Design the lid of a D-shaped high-vacuum chamber, joined leak-tight and for good to a 304 shell. Origin: the chamber's axis at the lid's outer face, x toward the door, y right.

- Shell outside: half circle of radius 157.5 behind, straight sides to the door flange at x 132.5.
- On the axis: a 304 tube, 42.4 × 2, ending flush inside.
- Feedthroughs with 25.4 shanks, sealing on the inner face: (-24, 100), (-66, -100), (-8, -98).
- KF40 ports: (-99, -21) and (80, 15). Each clamp has six M5 screws on a 62 circle, the first 10° from x.
- An instrument's M5 screw: (-73.4, -127.1).
- A 4 mm locating pin, 6 deep: (-24, 69).

Air presses with 8 kN. Bake-out 100 °C. Leave a few spare M5 fixings. 40 a year.

To weld to the shell it should be 304 as well. I mill it from a laser-cut blank, and bore the feedthrough and KF40 holes after welding so that distortion doesn't shift them.

Thickness comes from the threads rather than the air. As a 305 mm square plate, 20 mm sees only 0.29 × 0.1 × 305²/20² = 7 MPa. But the M5 holes are drilled 13.4 mm deep and must stay blind; 20 mm leaves 6.6 mm of sound metal under them.

The tube's hole is 42.5 mm. On the inner face a groove 5 wide and 2 deep runs round it, leaving a 2.5 mm lip. That is close to the tube's 2 mm wall, so both melt evenly in a weld from the vacuum side.

Feedthrough holes are 26 mm, with the inner face left flat for their seals. The KF40 ports are bored 38, with a 41.2 recess 2.5 deep. Six spare M5 holes sit near the edges.

CAD program (CadQuery, mm):

```python
"""Top plate."""

from math import cos, radians, sin
import cadquery as cq

PITCH = {2: 0.4, 3: 0.5, 4: 0.7, 5: 0.8, 6: 1, 8: 1.25, 12: 1.75, 16: 2}
KF = {25: (40, 26.2, 28, 24), 40: (55, 41.2, 44.5, 38)}  # ISO 2861: outside, recess, tube, bore
KF_RECESS = 2.5
BASEPLATE_HOLE = 26
CHAMBER_R = 152.5
SHELL_T, PLATE_T, FLANGE_T = 5, 20, 20
PORT_TUBE = {40: (42.4, 2), 63: (65, 2), 100: (100, 2)}  # outside, wall
SHUTTER_AT, CRYSTAL_AT, PLUG_AT = (-24, 100), (-66, -100), (-8, -98)
SPARE_PORT_AT, TOP_GAUGE_AT, KF_PORT_CIRCLE = (-99, -21), (80, 15), 62
SPARE_HOLES = [(15, 146), (64, 146), (82, 146), (46, 134), (104, 124), (-140, 4)]
STAND_PIN = (4, 10)
STAND_PIN_AT = (0, -31)
OSCILLATOR_R = 145
OSCILLATOR_ANGLE = 249
OSCILLATOR_HOLE = (23, 0)


def polar(r, angle):
    return r * cos(radians(angle)), r * sin(radians(angle))


def circle(d, count, start=0):
    return [polar(d / 2, start + k * 360 / count) for k in range(count)]


def shifted(point, by):
    return point[0] + by[0], point[1] + by[1]


def tap_drill(d):
    return round(d - PITCH[d] + 0.01, 1)


def tap_holes(body, d, deep, points):
    """Blind threads down from the top face, drilled three pitches deeper."""
    return body.pushPoints(points).cboreHole(tap_drill(d), d, deep, deep + 3 * PITCH[d])


KF_PORTS = [SPARE_PORT_AT, TOP_GAUGE_AT]
KF_PORT_HOLES = circle(KF_PORT_CIRCLE, 6, 30 + 100)
OSCILLATOR_HOLE_AT = shifted(
    polar(OSCILLATOR_R, OSCILLATOR_ANGLE),
    polar(OSCILLATOR_HOLE[0], OSCILLATOR_ANGLE - 90),
)


def d_shape(r, thickness):
    front = CHAMBER_R - FLANGE_T
    return (
        cq.Workplane("XY")
        .moveTo(0, -r)
        .lineTo(front, -r)
        .lineTo(front, r)
        .lineTo(0, r)
        .threePointArc((-r, 0), (0, -r))
        .close()
        .extrude(-thickness)
    )


def make_top_plate():
    relief_r = (PORT_TUBE[40][0] + 5) / 2
    weld_relief = (
        cq.Workplane("XY", origin=(0, 0, -PLATE_T))
        .circle(relief_r + 5)
        .circle(relief_r)
        .extrude(2)
    )
    plate = (
        d_shape(CHAMBER_R + SHELL_T, PLATE_T)
        .pushPoints([(0, 0)])
        .hole(PORT_TUBE[40][0] + 0.1)
        .cut(weld_relief)
        .pushPoints([SHUTTER_AT, CRYSTAL_AT, PLUG_AT])
        .hole(BASEPLATE_HOLE)
        .pushPoints(KF_PORTS)
        .cboreHole(KF[40][3], KF[40][1], KF_RECESS)  # KF40 ports
    )
    port_holes = [shifted(port, hole) for port in KF_PORTS for hole in KF_PORT_HOLES]
    plate = tap_holes(plate, 5, 11, port_holes + SPARE_HOLES + [OSCILLATOR_HOLE_AT])
    return plate.pushPoints([shifted(SHUTTER_AT, STAND_PIN_AT)]).hole(STAND_PIN[0], 7)


result = make_top_plate()
```
